A servo inside a drone's tail must turn an elevator on a tailplane that is pulled off for transport, so this shaft has to let go and engage again along its own axis. Distances run outward from the top of the servo's spline, which is 5 mm across with 20 teeth, 3 mm long and tapped M2, 7 mm deep. A plain bush of 7.2 mm bore supports the shaft from 17 to 21.5 mm. The elevator's drive arm begins at 24.8 mm and has a radial slot 3.8 mm deep, 7.6 mm wide where it drives, 19 mm from the axis, and 9.2 mm wide elsewhere. The two axes may lie 0.8 mm apart. The servo gives 0.37 N m, and play at the elevator should stay under 1°. We need 1,200 a year.

Engaging along the axis calls for a blade that slides into the slot. To tolerate axes 0.8 mm apart, only its round head drives: 7.5 mm across, 19 mm out. The neck is 5 mm wide and stays clear. About 0.1 mm of play at 19 mm is 0.3°.

The head pushes with 0.37 / 0.019 = 19 N, which bends the neck, 5 × 3.9 mm, at about 20 MPa. Aluminium 6061-T6 carries that easily, so shaft and blade are milled from one block and anodised. A 0.9 mm chamfer leads the blade into the slot.

The shaft is 7.1 mm across, to run in the bush, and 31.2 mm long overall. Its inner end has a broached spline socket 2.8 mm deep, with 1 mm of chip room behind it. An M2 × 8 screw goes in through a 4.2 mm bore from the blade's end and holds the stud on the servo with 4.5 mm of thread.

The 1° limit on play sets three of these sizes. A socket 0.06 mm wider than the spline would let the stud turn 1.5° there. The screw can't be counted on to stop that: at 500 N and a friction of 0.15, the spline's end grips 2.35 mm out with 0.18 N m, half the servo's torque. So the socket is cut to a push fit, at most 0.01 mm wider than the spline, which leaves 0.2°. A 7 mm shaft would have 0.2 mm of room in the bush at 21.5 mm, so the head, at about 26.5 mm, could shift sideways by up to 0.25 mm. That is another 0.7°, and a 7.4 mm head would add 0.6° in the slot, 2.8° in all with the wider socket. The shaft's 7.1 mm leaves 0.4° from the bush and the head's 7.5 mm leaves 0.3° in the slot, about 0.9° in all. That is close to the limit, so the three sizes hold after anodising, and shaft and head may come out up to 0.03 mm larger but no smaller.

The part in build123d (millimetres):

```python
"""Drive stud. Screwed onto the servo's spline; its long blade enters the elevator's drive arm.

z points outward from the stud's inner end, which lies 2.8 mm inward of the spline's top.
"""

import math
from build123d import *

TAIL_SPLIT_X = 56
STUD_D, STUD_BORE, STUD_FLOOR, STUD_SERVO_X = 7.1, 4.2, 3.5, 32
BLADE_WIDTH = 7.5
BLADE_NECK = 5
BLADE_THROW = 19
BLADE_LEAD = 0.9
BLADE_SLOT_DEPTH = 3.8
CLEAR_2 = 2.4
SPLINE_D = 5
SPLINE_ROOT = 4.4
SPLINE_TEETH = 20
SPLINE_LENGTH = 3
SPLINE_PLAY = 0.01  # at most, after anodising: a push fit
Z = Vector(0, 0, 1)
PLAN = Plane.XY
CUT = Mode.SUBTRACT


def rod(start, way, length, d, mode=Mode.ADD, end_d=None):
    """A cylinder, or a cone that ends with end_d."""
    plane = Plane(start, z_dir=way)
    add(Solid.make_cone(d / 2, end_d / 2, length, plane) if end_d else Solid.make_cylinder(d / 2, length, plane), mode=mode)


def outline(points, radius=0):
    """A polygon with rounded corners; a third number in a point is that corner's own radius."""
    with BuildSketch() as sketch:
        with BuildLine():
            Polyline(*(p[:2] for p in points), close=True)
        make_face()
        for p in points:
            if r := (p[2] if len(p) > 2 else radius):
                fillet(sketch.vertices().sort_by_distance((p[0], p[1], 0))[0], r)
    return sketch.sketch


def box_outline(u0, u1, v0, v1, radius=0):
    return outline([(u0, v0), (u1, v0), (u1, v1), (u0, v1)], radius)


def prism(plane, sketch, start, end, mode=Mode.ADD, taper=0):
    """Extrudes a sketch between two offsets of a plane; a taper narrows it toward the end."""
    face = sketch.faces()[0]
    if taper:
        rim = face.outer_wire()
        narrow = rim.offset_2d(-abs(end - start) * slope(taper), kind=Kind.INTERSECTION)
        add(Solid.make_loft([plane.offset(start) * rim, plane.offset(end) * narrow], ruled=True), mode=mode)
    else:
        extrude(plane.offset(min(start, end)) * face, amount=abs(end - start), dir=plane.z_dir, mode=mode)


def slope(degrees):
    return math.tan(math.radians(degrees))


DRIVE_ARM_X = TAIL_SPLIT_X + 0.8


def blade_outline():
    """The drive stud's blade: hub, neck and round head."""
    with BuildSketch() as sketch:
        with Locations((0, 0), (BLADE_THROW, 0)):
            Circle(BLADE_WIDTH / 2)
        add(box_outline(0, BLADE_THROW, -BLADE_NECK / 2, BLADE_NECK / 2))
        fillet([v for v in sketch.vertices() if abs(abs(v.Y) - BLADE_NECK / 2) < 0.01], 6.5)
    return sketch.sketch


def spline_points(play=0):
    steps = [((SPLINE_ROOT if k % 2 else SPLINE_D) / 2 + play / 2, k * math.pi / SPLINE_TEETH) for k in range(2 * SPLINE_TEETH)]
    return [(r * math.cos(angle), r * math.sin(angle)) for r, angle in steps]


STUD_SOCKET = SPLINE_LENGTH - 0.2
STUD_LENGTH = DRIVE_ARM_X + BLADE_SLOT_DEPTH - 0.2 - STUD_SERVO_X + STUD_SOCKET
STUD_BLADE, STUD_SEAT = BLADE_SLOT_DEPTH + 0.1, STUD_SOCKET + STUD_FLOOR

with BuildPart() as part:
    prism(PLAN, blade_outline(), STUD_LENGTH - STUD_BLADE, STUD_LENGTH)
    chamfer(part.edges().group_by(Axis.Z)[-1], BLADE_LEAD)
    rod((0, 0, 0), Z, STUD_LENGTH - STUD_BLADE, STUD_D)
    chamfer(part.edges().group_by(Axis.Z)[0], 0.3)
    prism(PLAN, outline(spline_points(SPLINE_PLAY)), 0, STUD_SOCKET, CUT)
    rod((0, 0, 0), Z, STUD_SOCKET + 1, SPLINE_ROOT, CUT)  # chip room
    rod((0, 0, 0), Z, STUD_LENGTH, CLEAR_2, CUT)
    rod((0, 0, STUD_SEAT), Z, STUD_LENGTH, STUD_BORE, CUT)

result = part.part
```
